This arm joins a vertical pole to the plate that carries two sonar heads, together up to 15 kg. One per boat, 20 a year.

Datum: pole axis at the height of the sonars' centre, x forward, z up. The pole is 32 in diameter, ends at z 15 and has a crosswise 6.6 hole at z 42. The plate stands upright against the arm at x 192, with two M8 screws at z ±18. Behind the plate the sonars leave free only 35 to starboard and 59 to port of the centre line.

A strike gives up to 450 N aftward, about 110 off centre, which twists the arm on the pole with 50 N m. The sonars' heading must not shift in use, and the arm must come off for service. It works under water, in salt.

Heading comes first: the arm may have no play on the pole, yet must come off. So the socket is bored to 32.1 over a length of 55 and slit aft by 2 mm. Two M6 bolts draw it shut, and a third goes through the pole's own hole. If the clamp slips in a strike, that bolt takes 50 N m / 32 mm = 1,560 N at each side, little for M6.

I mill it from 6061-T6 at a width of 44, well inside the free space. Twenty a year do not justify a casting pattern, and a milled socket is needed in any case.

From the socket the arm slopes down to the plate. A window between upper and lower strips, about 13 and 11 thick, saves weight. In front, 32 mm stay solid, so the M8 threads can be 19 deep. The front face is 64 high, which gives the plate a broad seat.

The model, in CadQuery:

```python
"""Sonar arm, drawn in the side view: x forward from the pole's axis, y up from the sonars' centre, z to starboard from the arm's port face.

So PORT, STBD and UP below point up, down and to starboard on the boat.
"""

import cadquery as cq

AFT = (-1, 0, 0)
PORT = (0, 1, 0)
STBD = (0, -1, 0)
UP = (0, 0, 1)
SIDES = (-1, 1)
PITCH = {3: 0.5, 4: 0.7, 5: 0.8, 6: 1, 8: 1.25, 10: 1.5, 12: 1.75}
CLEAR = {3: 3.4, 4: 4.5, 5: 5.5, 6: 6.6, 8: 9, 10: 11}
LEAD_IN = 0.5
POLE_Z = 600
POLE_D = 32
SONAR_Z = 585
SONAR_ARM_L = 192
SONAR_ARM_W = 44
SONAR_SCREW_Z = 18
SONAR_ARM_TOP, SONAR_ARM_AFT, SOCKET_D, SOCKET_SLIT, SONAR_THREAD = 70, -38, POLE_D + 0.1, 2, 19
SONAR_BOLTS = [(0, 42), (-27, 29), (-27, 56)]  # one through the pole, and two that draw the slit socket shut


def drill(body, points, way, d, depth):
    for point in points:
        body = body.cut(cq.Workplane(cq.Plane(origin=point, normal=way)).circle(d / 2).extrude(depth))
    return body


def tap(body, points, way, d, depth):
    """Blind threads, with the tap drill three pitches deeper."""
    body = drill(body, points, way, d, depth)
    return drill(body, points, way, round(d - PITCH[d], 1), depth + 3 * PITCH[d])


def lead_in(body, point, way, d):
    """Chamfers the mouth of a bore."""
    cone = cq.Solid.makeCone(d / 2 + LEAD_IN, d / 2, LEAD_IN, cq.Vector(*point), cq.Vector(*way))
    return body.cut(cq.Workplane(obj=cone))


def outline(corners, radius=0):
    """The arm's width of material within corners (x, y) or (x, y, radius)."""
    body = cq.Workplane("XY").polyline([c[:2] for c in corners]).close().extrude(SONAR_ARM_W)
    for x, y, *own in corners:
        if r := own[0] if own else radius:
            body = body.edges(cq.selectors.NearestToPointSelector((x, y, SONAR_ARM_W / 2))).fillet(r)
    return body


foot = POLE_Z - SONAR_Z
arm = outline([(SONAR_ARM_AFT, foot, 3), (40, foot, 30), (150, -32, 30), (SONAR_ARM_L, -32), (SONAR_ARM_L, 32), (50, SONAR_ARM_TOP, 40), (SONAR_ARM_AFT, SONAR_ARM_TOP, 3)])
arm = arm.cut(outline([(40, 27), (160, -20), (160, 27), (40, 58)], 11))
arm = drill(arm, [(0, foot, SONAR_ARM_W / 2)], PORT, SOCKET_D, SONAR_ARM_TOP)
arm = lead_in(arm, (0, SONAR_ARM_TOP, SONAR_ARM_W / 2), STBD, SOCKET_D)
arm = arm.cut(
    cq.Workplane("XY", origin=(SONAR_ARM_AFT, foot, SONAR_ARM_W / 2))
    .box(-SONAR_ARM_AFT, SONAR_ARM_TOP, SOCKET_SLIT, centered=(False, False, True))
)
arm = drill(arm, [(x, up, 0) for x, up in SONAR_BOLTS], UP, CLEAR[6], SONAR_ARM_W)
arm = tap(arm, [(SONAR_ARM_L, s * SONAR_SCREW_Z, SONAR_ARM_W / 2) for s in SIDES], AFT, 8, SONAR_THREAD)

result = arm
```
